The board that runs the pumps sits on the front of the tank, right in the splash. It needs a sealed box over it, 3,000 a year, for sun, spray mix and a hose every evening.

The board is 84 x 84 mm on a flat metal sheet. Zero is the sheet's face under the board's centre; the board's top is at 6.6 mm. Four round sockets stand on it, with shoulders at 22.6 mm and barrels up to 33.6 mm, which must come out for the plugs. At (-30, 18), (30, -18) and (-30, -18) the barrels are 12 mm across, at (30, 18) 8 mm. A 3 mm foam sheet lies on the shoulders and grips the barrels. Another 3 mm foam strip runs round the board on the sheet. Both seal when squeezed to 2 mm. The sheet has M3 threads at (0, ±54).

Both foams want 2 mm, so the heights follow from that. The rim stops 2 mm above the sheet. The lid's underside is at 24.6 mm, 2 mm over the socket shoulders. With a 2 mm top the box ends at 26.6 mm, and the barrels stand 7 mm out for the plugs.

I mould it in ASA, which keeps its strength in sunlight. The walls are 2 mm with 1° of draft. At the rim the inside is 87 mm square, 1.5 mm clear of the board on each side.

Two ears carry the M3 screws at ±54 mm, outside the seal, so no screw hole needs sealing. Under each ear a round foot, 8 mm across, reaches down to the sheet. Tightening stops when the feet touch, so the foam gets its third of squeeze without anyone having to judge it. The feet are plastic, though, and don't stand any torque: at 1.1 N m an M3 screw pulls about 1.8 kN, which is 130 MPa under its head and 50 MPa on the foot, and ASA yields at about 50 MPa. So tighten to 0.3 N m beyond the thread's own drag. That gives about 500 N, or 35 MPa under the head and 14 MPa on the foot.

The socket holes are 0.8 mm larger than the barrels, to take up position errors; the foam does the sealing there.

CAD program (FreeCAD, mm):

```python
"""Spray cover."""

import math
import FreeCAD as App
import Part
from FreeCAD import Vector

Z = Vector(0, 0, 1)
SIDES = (-1, 1)
CARRIER_T = 3
SPRAY_BOARD = (84, 84)
STANDOFF = 8
BOARD_T = 1.6
LID_WALL = 2
SEAL_GAP = 2
EAR_TOP = 4.5
SOCKET_SHOULDER = 16
SOCKETS = {"Signal socket": ("M8 4", 8, 13), "Pump socket": ("M12 4", 12, 17), "Power socket": ("M12 power", 12, 19)}  # plug, barrel, body; IEC 61076-2
SPRAY_PORTS = {"J1": ("Power socket", (-30, 18)), "J4": ("Signal socket", (30, 18)),
               "J2": ("Pump socket", (30, -18)), "J3": ("Pump socket", (-30, -18))}


def tan(degrees):
    return math.tan(math.radians(degrees))


def oblong(u0, u1, v0, v1, r, z):
    """A rectangular wire with rounded corners at height z."""
    k = r * (1 - math.sqrt(0.5))
    corners = [
        (Vector(u1 - r, v0, z), Vector(u1 - k, v0 + k, z), Vector(u1, v0 + r, z)),
        (Vector(u1, v1 - r, z), Vector(u1 - k, v1 - k, z), Vector(u1 - r, v1, z)),
        (Vector(u0 + r, v1, z), Vector(u0 + k, v1 - k, z), Vector(u0, v1 - r, z)),
        (Vector(u0, v0 + r, z), Vector(u0 + k, v0 + k, z), Vector(u0 + r, v0, z)),
    ]
    edges = []
    for before, corner in zip(corners[-1:] + corners, corners):
        edges.append(Part.LineSegment(before[-1], corner[0]).toShape())
        edges.append(Part.Arc(*corner).toShape())
    return Part.Wire(edges)


def drafted_block(u0, u1, v0, v1, r, z, height, draft):
    """A rounded block that narrows by its draft towards its top."""
    d = height * tan(draft)
    bottom = oblong(u0, u1, v0, v1, r, z)
    top = oblong(u0 + d, u1 - d, v0 + d, v1 - d, r - d, z + height)
    return Part.makeLoft([bottom, top], True, True)


def peg(at, along, d, length, draft=0):
    """A round boss or hole that narrows by its draft along its length."""
    if draft:
        return Part.makeCone(d / 2, d / 2 - length * tan(draft), length, at, along)
    return Part.makeCylinder(d / 2, length, at, along)


SPRAY_COVER_SCREWS = [(0, 54 * s) for s in SIDES]


def box_block(size, out, z, top, r):
    """Round a board of this size, so far outside its lid's inner wall."""
    u, v = (length / 2 + 1.5 + out for length in size)
    block = drafted_block(-u, u, -v, v, 3 + out, z, top - z, 1)
    return block.makeFillet(r, [e for e in block.Edges if e.CenterOfMass.z > top - 0.01])


def lid_height(sheet):
    return STANDOFF - sheet + BOARD_T + SOCKET_SHOULDER + SEAL_GAP + LID_WALL


def lid(size, high, ears, ports=()):
    """A box over a board. Its rim presses a gasket until the feet of the ears meet the sheet."""
    box = box_block(size, LID_WALL, SEAL_GAP, high, LID_WALL)
    bosses, hollows = [], []
    for x, y in ears:
        bosses.append(drafted_block(x - 9.5, x + 9.5, y - 9.5, y + 9.5, 4, SEAL_GAP, EAR_TOP - SEAL_GAP, 2))
        bosses.append(peg(Vector(x, y, SEAL_GAP), -Z, 8, SEAL_GAP, 3))
        hollows.append(peg(Vector(x, y, 0), Z, 3.8, EAR_TOP, 2))
    hollows.append(box_block(size, 0, SEAL_GAP, high - LID_WALL, 1.2))
    for socket, at in ports:
        hollows.append(peg(Vector(*at, high), -Z, SOCKETS[socket][1] + 0.8, LID_WALL))
    box = box.multiFuse(bosses).removeSplitter()
    for hollow in hollows:
        box = box.cut(hollow)
    return box.removeSplitter()


def make_spray_cover():
    return lid(SPRAY_BOARD, lid_height(CARRIER_T), SPRAY_COVER_SCREWS, SPRAY_PORTS.values())


result = make_spray_cover()
Part.show(result)
```
